An action camera rides on the nose of a quadcopter and is tilted by hand. This part joins it to the frame's roof. Datum: frame centre, nose toward −y, roof at z 0, mm.

- A clamp plate, 2 thick, lies over the part with its underside at z 2. It spans y −77 to −20.4 and is up to 36 wide.
- Its window is centred on (0, −49.5). A quarter of it has corners (4, 14), (6.3, 9.3) and (10.8, 9.3).
- Four spacers, 5 diameter and 2 long, stand at (±13.5, −71.8) and (±15, −26.5).
- The camera has two fingers, 3 thick with 7.5 end radius, on an M5 cross bolt.
- 80 N forward at the bolt in a crash.
- No rattle under the clamp plate.
- 300 yearly.

Three lugs on a thin flange suit printing, and 300 a year do not justify a mould. The material is PA12.

The 2 mm flange fills the gap under the clamp plate and follows its outline, 0.5 mm proud. Inside the window the base rises to 2.8 mm with 0.25 mm of play. The spacers have only 0.125 mm a side in their holes, so they take the forward push first, instead of friction, and the window's edge stands behind them. Even on two spacers the 80 N press with only 80 / (2 × 5 × 2) = 4 MPa.

The middle lug is 2.9 mm thick, the gaps 3.3 mm and the outer lugs 3.8 mm. The 5.5 mm bolt hole is at z 10.5. That leaves 7.7 mm over the base for the 7.5 mm fingers. The lugs stand edge-on to the load, so their own bending stress is low; the whole mount is still to be tested at 80 N.

Two pads 0.3 mm high, at x ±13, make the clamp plate bow like a leaf spring and hold the flange tight. The spacer holes are 5.25 mm.

The part in CadQuery (millimetres):

```python
"""Camera mount."""

import cadquery as cq

FLANGE_T = 2
M5_PRINTED = 5.5
FLANGE_SPACER_D = 5
THIN_R = 0.8
PRINT_PLAY = 0.25  # a side in the clamp plate's window, but on the diameter at the spacers
NOSE_POST = (13.5, -71.8)
FRONT_POST = (15, -26.5)
CLAMP_OUTLINE = [(5.3, -69.8), (10.9, -77), (17.6, -73), (17.6, -65), (15.1, -62.5, 3), (15.1, -32), (18, -29.7), (18, -23.2), (15, -20.4), (11, -20.4),
                 (7.8, -23.8), (7.8, -26.5), (4, -30)]
LUG_Y = -49.5
CLAMP_WINDOW = [(4, 14), (6.3, 9.3), (10.8, 9.3)]  # a quarter, about the lugs
LUG_T, LUG_GAP, OUTER_LUG_T, LUG_AXIS = 2.9, 3.3, 3.8, 10.5
OUTER_LUG = [(8.4, 2), (7.2, 6, 6), (7.2, 12.2), (3.3, 15.5)]
MIDDLE_LUG = [(12.6, 2), (12.6, 5.5), (3, 15.5)]
FLANGE_PROUD, LUG_BASE = 0.5, 2.8
FLANGE_PAD, FLANGE_PAD_X, FLANGE_NIP = (3, 6), 13, 0.3  # each side of the clamp plate bows over a pad like a leaf spring, and holds the flange tight


def flipped(corners, sx=-1, sy=1):
    return [(sx * x, sy * y, *r) for x, y, *r in corners]


def whole(half):
    """An outline from its +x half."""
    return half + flipped([c for c in reversed(half) if c[0]])


def pair(*points):
    return [(side * x, y) for x, y in points for side in (1, -1)]


def rounded(corners, radius=THIN_R):
    """A sketch through the corners, each rounded by its own radius or by the common one."""
    points = [(c[0], c[1]) for c in corners]
    sketch = cq.Sketch().polygon(points + points[:1])
    for (x, y), corner in zip(points, corners):
        r = corner[2] if len(corner) > 2 else radius
        if r:
            sketch = sketch.vertices(cq.selectors.NearestToPointSelector((x, y, 0))).fillet(r).reset()
    return sketch


def grown(sketch, amount):
    """The sketch's outline, offset outward by the amount."""
    return cq.Sketch().face(sketch.wires().vals()[0].offset2D(amount)[0])


def clamp_window():
    return rounded(whole(flipped(CLAMP_WINDOW, 1, -1) + CLAMP_WINDOW[::-1]))


def lugs(x=0):
    return cq.Workplane("YZ", origin=(x, LUG_Y, 0))


outer_x = LUG_T / 2 + LUG_GAP
flange = cq.Workplane("XY").placeSketch(grown(rounded(whole(CLAMP_OUTLINE)), FLANGE_PROUD)).extrude(FLANGE_T)
pads = (
    cq.Workplane("XY", origin=(0, 0, FLANGE_T))
    .pushPoints(pair((FLANGE_PAD_X, LUG_Y)))
    .placeSketch(cq.Sketch().rect(*FLANGE_PAD).vertices().fillet(THIN_R).reset())
    .extrude(FLANGE_NIP)
)
base = cq.Workplane("XY", origin=(0, LUG_Y, 0)).placeSketch(grown(clamp_window(), -PRINT_PLAY)).extrude(LUG_BASE)
mount = flange.union(pads).union(base)

mount = mount.union(lugs().placeSketch(rounded(whole(MIDDLE_LUG))).extrude(LUG_T / 2, both=True))
for x in (outer_x, -outer_x - OUTER_LUG_T):
    outer_lug = rounded(whole([(*OUTER_LUG[0], 0), *OUTER_LUG[1:]]))
    mount = mount.union(lugs(x).placeSketch(outer_lug).extrude(OUTER_LUG_T))

mount = mount.cut(lugs().pushPoints([(0, LUG_AXIS)]).circle(M5_PRINTED / 2).extrude(50, both=True))
mount = mount.cut(
    cq.Workplane("XY")
    .pushPoints(pair(NOSE_POST, FRONT_POST))
    .circle((FLANGE_SPACER_D + PRINT_PLAY) / 2)
    .extrude(50, both=True)
)

result = mount
```
